Each of the two lenses in a laser welding head lies in a threaded bore and has to be held against its seat. The lenses can be taken out for cleaning. Datum: the lens's seat, measured toward the open end of the bore.

- Lens: 30 mm diameter, 5 mm thick, 9 g; its flat side faces this part.
- Bore: 34.5 mm from 3 to 6 mm, then an M36 × 1.5 thread.
- The next piece in the bore begins at 16 mm and mustn't be touched.
- Beam: 20 mm across; the seat's opening is 26 mm.
- Turned by a spanner with two pins.
- No loose particles near the glass, and little reflection.
- The head moves quickly, but the lens is light.
- 800 rings a year.

The lens is light, so the ring needs little strength. What counts is a square face on the glass and a clean thread. I turn it from 6061 and anodise it dark against stray light.

It is 9 mm long and reaches from the lens at 5 mm to 14 mm, which leaves 2 mm to the next piece. The first 3 mm are a plain nose of 33 mm, which passes the 34.5 mm bore below the thread. Behind it come about 5 mm of full M36 × 1.5 thread, more than three turns.

The opening is 27 mm. It clears the 26 mm seat opening, and the ring presses on the lens's outer 1.5 mm only.

Two blind holes, 1.5 mm wide and 3 mm deep on a 31 mm circle, take the spanner. They lie in the middle of the wall, away from opening and thread.

CAD program (CadQuery, mm):

```python
"""Lens ring. z = 0 is its face on the lens, 5 mm from the lens's seat; Z points to the open end of the bore."""

import math
import cadquery as cq

CELL_THREAD = 36
LENS_RING = [(13.5, 0), (16.5, 0), (16.5, 3), (17, 3), (CELL_THREAD / 2, 4), (CELL_THREAD / 2, 9), (13.5, 9)]  # each ends 2 mm short of what follows
RING_PIN_HOLES, RING_PIN, RING_PIN_DEPTH = [(31 / 2, 0), (-31 / 2, 0)], 1.5, 3


def drill_point(diameter, depth):
    return [(diameter / 2, -depth), (0, -depth - diameter / 2 * math.tan(math.radians(20)))]


def revolved(profile):
    return cq.Workplane("XZ").polyline(profile).close().revolve(360, (0, 0, 0), (0, 1, 0))


lock = revolved(LENS_RING)

hole = revolved([(0, 0), (RING_PIN / 2, 0), *drill_point(RING_PIN, RING_PIN_DEPTH)])
for x, y in RING_PIN_HOLES:
    lock = lock.cut(hole.translate((x, y, LENS_RING[-1][1])))

result = lock
```
